- This part closes the cable opening at the back of a robot's cast base and carries every socket to the outside.
- Datum: the base's underside and the opening's upright centreline.
- Opening: 236 mm wide, from 60 to 162 mm high. Six M6 threads surround it, at 0 and ±130 mm across, 49 and 173 mm high. The flat round it allows 290 mm of width, from 36 to 196 mm high.
- Power socket: cut-out 112 × 36 mm, flange 140 × 45 mm, four M4 screws at 130 × 32 mm.
- Round sockets: M25 × 1.5 (flange 33 mm), M16 × 1.5 (24 mm) and M20 × 1.5 (26 mm).
- Earth: one M8 stud that passes through.
- Plugs are pushed and pulled by hand, in a dusty hall.
- 500 a year.

Five fittings must share one flat piece, with room for fingers and flanges. A laser-cut S235 plate, 280 × 142 × 5 mm with 8 mm corners, covers the opening and takes the six M6 screws in 6.6 mm holes.

The thickness comes from the threads. The round sockets screw straight into the plate, and 5 mm gives 3.3 turns at 1.5 mm pitch. The sockets need no loose nuts behind it. The power socket's four M4 threads and the M8 earth thread are tapped through as well.

The power socket sits in the middle, 100 mm high. The M25 socket is 92 mm to one side. The M16 and M20 sockets stand one above the other, 88 mm to the other side. At least 5 mm stays free between flanges. The earth stud goes above the power socket, at 142 mm.

After tapping, the plate is tumbled to break its edges, then painted, except in the threads, which are plugged because paint would jam them, and round the earth stud, which needs bare metal.

The part in FreeCAD (millimetres):

```python
"""Connector plate."""

import FreeCAD as App
import Part
from FreeCAD import Vector

CLEARANCE = {3: 3.4, 4: 4.5, 5: 5.5, 6: 6.6, 8: 9, 10: 11, 12: 13.5, 16: 17.5, 20: 22, 24: 26}


def corners(a, b, centre=(0, 0)):
    return tuple((centre[0] + i * a, centre[1] + j * b) for i, j in ((1, 1), (-1, 1), (-1, -1), (1, -1)))


def oblong(u0, u1, v0, v1, reach, thickness):
    """A block on z = 0 with its upright edges rounded to reach."""
    block = Part.makeBox(u1 - u0, v1 - v0, thickness, Vector(u0, v0, 0))
    upright = [e for e in block.Edges if e.BoundBox.ZLength > thickness / 2]
    return block.makeFillet(reach, upright)


PANEL_Z = 100  # connector face
PANEL_SCREWS = corners(130, 62, (0, PANEL_Z + 11)) + ((0, PANEL_Z - 51), (0, PANEL_Z + 73))
MOTOR_SOCKET, DATA_SOCKET, TOOL_SOCKET, AIR_SOCKET = (0, PANEL_Z), (92, PANEL_Z), (-88, PANEL_Z + 22), (-88, PANEL_Z - 14)
SOCKET_HOLES, SOCKET_WINDOW = (65, 16), (112, 36)  # heavy-duty connector, size 24 B

EARTH_BOLT = (45, PANEL_Z + 42)
PANEL_THICK = 5
SOCKET_SCREWS = corners(*SOCKET_HOLES, MOTOR_SOCKET)

# holes (d, spots), all through the plate
HOLES = (
    (CLEARANCE[6], PANEL_SCREWS),
    (4, SOCKET_SCREWS),
    (25, (DATA_SOCKET,)),
    (16, (TOOL_SOCKET,)),
    (20, (AIR_SOCKET,)),
    (8, (EARTH_BOLT,)),
)

panel = oblong(-140, 140, PANEL_Z - 60, PANEL_Z + 82, 8, PANEL_THICK)

x, y = MOTOR_SOCKET
width, height = SOCKET_WINDOW
window = oblong(x - width / 2, x + width / 2, y - height / 2, y + height / 2, 4, PANEL_THICK)

tools = [window]
for d, spots in HOLES:
    for u, v in spots:
        tools.append(Part.makeCylinder(d / 2, PANEL_THICK + 2, Vector(u, v, -1)))

result = panel.cut(tools)
Part.show(result)
```
